A crank is pressed onto the hexagonal end of a robot's elbow shaft. Taper rollers behind it push it outward, and this part keeps it from creeping off.

- Crank hub: flat end face, Ø92, with a hexagonal opening 46 mm across flats.
- The shaft ends 1 mm below that face. Its end is Ø45 and may be drilled and tapped.
- The push is 12 kN at the rated load; the press fit holds the short peaks. Clamp with 15 kN.
- A rod swings past 21 mm from the hub's face. Whatever is fitted there must stay below it.
- Greasy, closed room. 300 a year.

The cap has to bridge the hexagon, 53 mm over its corners, and rest on the hub round it. A disc of 62 mm does that. The shaft's end lies 1 mm lower, so the clamp force goes into the crank and not into the shaft.

Three M8 screws on a 26 mm circle hold it. The disc bends between them and the hub's edge, about 13 mm further out: 15,000 × 13 / π = 62 N·m across its middle. At 6 mm thick, less one hole, that is 195 MPa, and S355 is enough. Full M8 torque would overload it, so the screws are tightened to about 8 N·m and secured with threadlocker.

With their heads the screws rise 14 mm above the hub, which leaves 7 to the rod. The disc is laser-cut with its holes and zinc-plated; it needs no machining.

The part in CadQuery (millimetres):

```python
"""Shaft cap. z runs along the shaft, and -z points outward: the hub's face lies at z = -37, and the shaft ends at z = -36."""

import cadquery as cq

SHAFT_END = -36
END_CAP_D = 62
END_CAP = 6
END_SCREW_CLEAR = 9  # M8
END_SCREW_RADIUS = 13

result = (
    cq.Workplane("XY", origin=(0, 0, SHAFT_END - 1 - END_CAP))
    .circle(END_CAP_D / 2)
    .polarArray(END_SCREW_RADIUS, 0, 360, 3)
    .circle(END_SCREW_CLEAR / 2)
    .extrude(END_CAP)
)
```
